Three thousand posts a year carry a cutting torch up and down in a slit guide of 22 mm bore. With heights taken from the floor of the socket that holds the post's foot (22 mm bore, 16 deep, 3 mm cross pin from front to rear at 8), the guide spans 78 to 144 at mid-setting, and the post must travel 28 down, where it has to stop, and 62 up; a toothed rack 8 mm wide stands on its front from 19 to 187, its back 10.2 mm from the axis and its M3 threads at 24 and 182. If the nozzle snags, 35 N acts up to 190 mm below the guide, and hot dust settles on everything.

A tube suits this better than a bar, because the rack's screws can then be fitted from inside. It is sawn from S235, ground, and chromed against wear and dust; to slide in the guide it measures 21.95 mm over the chrome, so it is ground smaller by twice the chrome's thickness. The bore is 17 mm and the length 190 mm, just beyond the rack.

A flat milled 10.2 mm from the axis seats the rack. At each screw a 7 mm hole through the rear wall lets the head pass and spot-faces the front wall inside, and a 3.4 mm hole takes the thread through.

A 3 mm hole in the rear wall, 173.5 mm up, holds a pin that meets the guide's top after 28 mm of descent. Another crosses the foot.

A snag gives 35 x 0.19 = 6.7 N m. Even if the holes left only half of the tube's 665 mm³ section modulus, that is 20 MPa.

CAD program (FreeCAD, mm):

```python
"""Lift post. Heights here are 112 mm more than those from the floor of the foot's socket, which lies at z = 112; the front, with the rack, faces -y."""

import FreeCAD as App
import Part
from FreeCAD import Vector

Y = Vector(0, 1, 0)
Z = Vector(0, 0, 1)
PLAY = 0.05  # running fits, off the shaft
TUBE_EDGE = 0.6
PIN_D = 3
BAR_Z = 186
POST_D = 22
POST_WALL = 2.5
POST_BOTTOM = 112
POST_TOP = 302
GUIDE_LOW = 4
GUIDE_HIGH = 70
RACK_BASE = 10.2
RACK_LOW = 131
RACK_HIGH = 299
RACK_SCREW_END = 5
KNUCKLE_Z = 100
FOOT_TOP = 28
FOOT_PIN_Z = 20
LIFT = (-28, BAR_Z + GUIDE_LOW - KNUCKLE_Z - FOOT_TOP)  # down to the stop pin, and up to where the foot meets the guide


def rod(at, along, d, length):
    """A round boss or pin."""
    return Part.makeCylinder(d / 2, length, at, along)


RACK_SCREW_Z = (RACK_LOW + RACK_SCREW_END, RACK_HIGH - RACK_SCREW_END)
RACK_SCREW_SEAT = POST_D / 2 - POST_WALL + 0.1
POST_STOP_Z = BAR_Z + GUIDE_HIGH - LIFT[0] + PIN_D / 2
POST_REAR_BORES = [
    *[rod(Vector(0, POST_D / 2, z), -Y, 7, POST_D / 2 + RACK_SCREW_SEAT) for z in RACK_SCREW_Z],  # the rack's screws go in through the far wall
    *[rod(Vector(0, -RACK_SCREW_SEAT, z), -Y, 3.4, 3) for z in RACK_SCREW_Z],
    rod(Vector(0, POST_D / 2, POST_STOP_Z), -Y, PIN_D, 4),  # stop pin that keeps the post in its guide
    rod(Vector(0, POST_D / 2, KNUCKLE_Z + FOOT_PIN_Z), -Y, PIN_D, POST_D),
]

post = rod(Z * POST_BOTTOM, Z, POST_D - PLAY, POST_TOP - POST_BOTTOM)
post = post.cut(rod(Z * POST_BOTTOM, Z, POST_D - 2 * POST_WALL, POST_TOP - POST_BOTTOM))
post = post.makeChamfer(TUBE_EDGE, [e for e in post.Edges if isinstance(e.Curve, Part.Circle)])
post = post.cut(Part.makeBox(16, POST_D - RACK_BASE, POST_TOP, Vector(-8, -POST_D, RACK_LOW - 1)))  # flat under the rack
for bore in POST_REAR_BORES:
    post = post.cut(bore)

result = post
Part.show(result)
```
